Inside each side of a pool cleaner's frame, a latch plate slides down 10 mm when a button is pressed and a spring lifts it again; this part guides the plate, carries the spring and holds both in the frame. With x outward from the robot's mid-plane, y from the latch's middle and z up from a plane 4.5 mm above the pool floor, it goes in from below between x 134.2 and the frame's wall at 158.7, up to rails at z 186, which leave 101 mm between them for whatever rises higher, and finds two 5.5 mm square windows in that wall at y ±21, z 180. The plate lies at x 137.5 to 140 and is 92 mm wide from z 195.5 to 214 when up, with two 12 mm legs at y ±38; the spring, 11 mm across, stands at x 144 on z 172.5 and pushes down with 8 to 16 N. It works wet, and 40,000 a year are needed.

Snap fingers that must bend once at assembly and then sit in pool water suit polypropylene, injection moulded in one piece.

The base is a 2.5 mm plate with a flat peg that centres the spring. Two slots, 12.6 mm wide, guide the latch's legs, and a post beside each edge of the latch leaves it 0.3 to 0.6 mm, since the post's draft widens the gap upward from 0.2 mm at its foot. A wall behind keeps it from tipping back.

Cheeks at both ends stop 0.2 mm under the frame's rails, so the keeper can't go in too far. Two barbed fingers then hold it against the spring, 8 N each at most. Each finger is cut free from the base, so the arm and its upright tongue bend together. The barb stands out 1.3 mm, with a slope above to ride up the wall and a flat below to rest on the window's edge. No screws or tools are needed.

CAD program (FreeCAD, mm):

```python
"""Latch keeper. Slides up behind the latch, carries its spring and snaps into the two windows."""

import math
import FreeCAD as App
import Part
from FreeCAD import Vector

WALL = 2.5
DRAFT = 0.7  # degrees
PIVOT_Z = 204
BRACKET_Y = 53
BRACKET_BACK = 140.5
RAIL_X = 134.2
RAIL_Z = 186
BUTTON_Y = 16
WINDOW_Y, WINDOW_Z, WINDOW = 21, 180, 5.5
LATCH_X = 137.5
LATCH_Y = 46
LEG_Y = 38
LEG_W = 12
KEEPER_TOP = 230
FINGER_X = 150
SPRING_X = 144
SPRING_D = 11
SPRING_Z = 172.5


def drafted(x0, x1, y0, y1, start, end, draft=DRAFT):
    """Feature: walls, ribs, bosses or pockets with draft, widest at start."""
    y0, y1 = sorted((y0, y1))
    wires = []
    for z, inset in ((start, 0), (end, (end - start) * math.tan(math.radians(draft)))):
        corners = [
            Vector(x0 + inset, y0 + inset, z),
            Vector(x1 - inset, y0 + inset, z),
            Vector(x1 - inset, y1 - inset, z),
            Vector(x0 + inset, y1 - inset, z),
        ]
        wires.append(Part.makePolygon(corners + corners[:1]))
    return Part.makeLoft(wires, True, True)


def straight(x0, x1, y0, y1, start, end):
    """Feature: the same without draft."""
    return Part.makeBox(x1 - x0, y1 - y0, end - start, Vector(x0, y0, start))


def extruded(points, direction):
    """A solid from the corners of a flat outline."""
    return Part.Face(Part.makePolygon(points + points[:1])).extrude(direction)


wall_x, foot, half = 158.4, SPRING_Z - WALL, BRACKET_Y - WALL - 0.5

plate = straight(RAIL_X + 0.3, wall_x, -BRACKET_Y, BRACKET_Y, foot, SPRING_Z)
plate = plate.makeFillet(1, [e for e in plate.Edges if e.BoundBox.ZLength > WALL / 2])
slots = [straight(LATCH_X - 0.1, LATCH_X + WALL + 0.3, y - LEG_W / 2 - 0.3, y + LEG_W / 2 + 0.3, foot, SPRING_Z) for y in (-LEG_Y, LEG_Y)]
slots += [straight(FINGER_X, wall_x + 1, y - 3.7, y + 3.7, foot, SPRING_Z) for y in (-WINDOW_Y, WINDOW_Y)]
for slot in slots:
    plate = plate.cut(slot)

features = []
for s in (-1, 1):
    features.append(drafted(BRACKET_BACK + 2.4, wall_x - 0.5, s * (half - 0.6), s * (BRACKET_Y - 0.2), SPRING_Z, RAIL_Z - 0.2))  # cheeks that stop under the rails
    features.append(drafted(RAIL_X + 0.6, BRACKET_BACK + 3, s * (LATCH_Y + 0.2), s * (half - 0.1), SPRING_Z, PIVOT_Z + 9.9, draft=0.5))  # guide the latch

right = [(half + 1, SPRING_Z), (half + 1, PIVOT_Z + 10), (BUTTON_Y - 1, PIVOT_Z + 10), (BUTTON_Y - 1.3, KEEPER_TOP)]
outline = right + [(-y, z) for y, z in reversed(right)]
back = extruded([Vector(RAIL_X, y, z) for y, z in outline], Vector(LATCH_X - RAIL_X, 0, 0))
back = back.makeFillet(2, [e for e in back.Edges if e.CenterOfMass.z > KEEPER_TOP - 0.01 and e.BoundBox.XLength > 1])
features.append(back.common(drafted(RAIL_X + 0.3, LATCH_X - 0.1, -half, half, SPRING_Z, KEEPER_TOP, draft=0.5)))

spring_w = SPRING_D - 2.6
features.append(drafted(SPRING_X - spring_w / 2, SPRING_X + spring_w / 2, -1, 1, SPRING_Z, SPRING_Z + 5))

low = WINDOW_Z - WINDOW / 2 + 0.1
finger = [
    (FINGER_X - 4, SPRING_Z),
    (FINGER_X - 4, foot),
    (wall_x - 0.12, foot),
    (wall_x, low),
    (wall_x + 1.3, low),
    (wall_x + 1.25, low + 2),
    (wall_x - 0.1, low + 5.1),
    (wall_x - 1, low + 5.1),
    (wall_x - 1.3, SPRING_Z),
]
for y in (-WINDOW_Y, WINDOW_Y):
    profile = extruded([Vector(x, y - 3, z) for x, z in finger], Vector(0, 6, 0))
    features.append(profile.common(drafted(RAIL_X, 165, y - 2.6, y + 2.6, foot, low + 6)))

keeper = plate.multiFuse(features).removeSplitter()

result = keeper
Part.show(result)
```
